This is the tip of a laser welding gun. It guides argon onto the weld while the beam passes through its middle, and the customer changes it by hand.

- It screws into a tube of Ø18 with an M14 × 1 thread, 11 mm deep. Datum: the tube's front face.
- The beam's focus lies 39.5 mm ahead of the datum. The beam narrows to it at 1 mm of width per 15 mm, and swings a little from side to side.
- Filler wire, 1 mm thick, comes to the focus at 40° to the beam. Its guide tip, Ø7 and narrowing to Ø2.4 over its last 8 mm, ends 9 mm short of the focus.
- The nozzle must end at least 6 mm short of the focus.
- Hot metal spatter and reflected light.
- 300 a year with new units.

Spatter sticks less to a tip that sheds heat quickly, and reflected laser light would burn a poor conductor. So the nozzle is copper, turned in one piece.

It is 32 mm long from its shoulder and ends 7.5 mm short of the focus. The beam is 0.5 mm wide there, so the Ø4 mouth leaves 1.75 mm on each side. The inner end of the Ø4 bore is tighter: it lies 22.8 mm short of the focus, where the beam is 1.5 mm wide, and leaves 1.2 mm on each side for its swing. Behind the mouth the bore opens to Ø8, where the gas can settle.

Outside, it tapers from Ø18 to Ø7. At that small end the wire's centre line passes 2.1 mm from the nozzle's edge, and the guide tip clears the taper by 1.3 mm; with a blunt Ø18 end the wire would run into it.

The thread part is 9 mm long with a relief behind the shoulder, so the shoulder seats flat on the tube. A 4 mm band at full diameter gives the fingers some grip.

The model, in CadQuery:

```python
"""Nozzle."""

import math
import cadquery as cq

DRILL_POINT = 140
TUBE = 18
TUBE_ENDS = (13, 98)
NOZZLE_END = 130
NOZZLE_THREAD = (14, 1, 9)
NOZZLE_BORE = (8, 16, 4)  # chamber, its floor, and the mouth


def drill_tip(d):
    return d / 2 / math.tan(math.radians(DRILL_POINT / 2))


def blind(d, start, end):
    """A drilled hole that ends in the drill's point."""
    return (
        cq.Workplane("XZ")
        .polyline([(0, start), (d / 2, start), (d / 2, end), (0, end + drill_tip(d))])
        .close()
        .revolve(360, (0, 0, 0), (0, 1, 0))
    )


(thread, _, length), end = NOZZLE_THREAD, NOZZLE_END - TUBE_ENDS[1]
result = (
    cq.Workplane("XZ")
    .moveTo(0, -length)
    .lineTo(thread / 2 - 1, -length)
    .lineTo(thread / 2, 1 - length)
    .lineTo(thread / 2, -2)
    .lineTo(thread / 2 - 0.8, -2)
    .lineTo(thread / 2 - 0.8, 0)
    .lineTo(TUBE / 2, 0)
    .lineTo(TUBE / 2, 4)
    .lineTo(7 / 2, end)
    .lineTo(0, end)
    .close()
    .revolve(360, (0, 0, 0), (0, 1, 0))
    .cut(blind(NOZZLE_BORE[0], -length, NOZZLE_BORE[1]))
    .cut(cq.Workplane("XY").circle(NOZZLE_BORE[2] / 2).extrude(end))
)
```
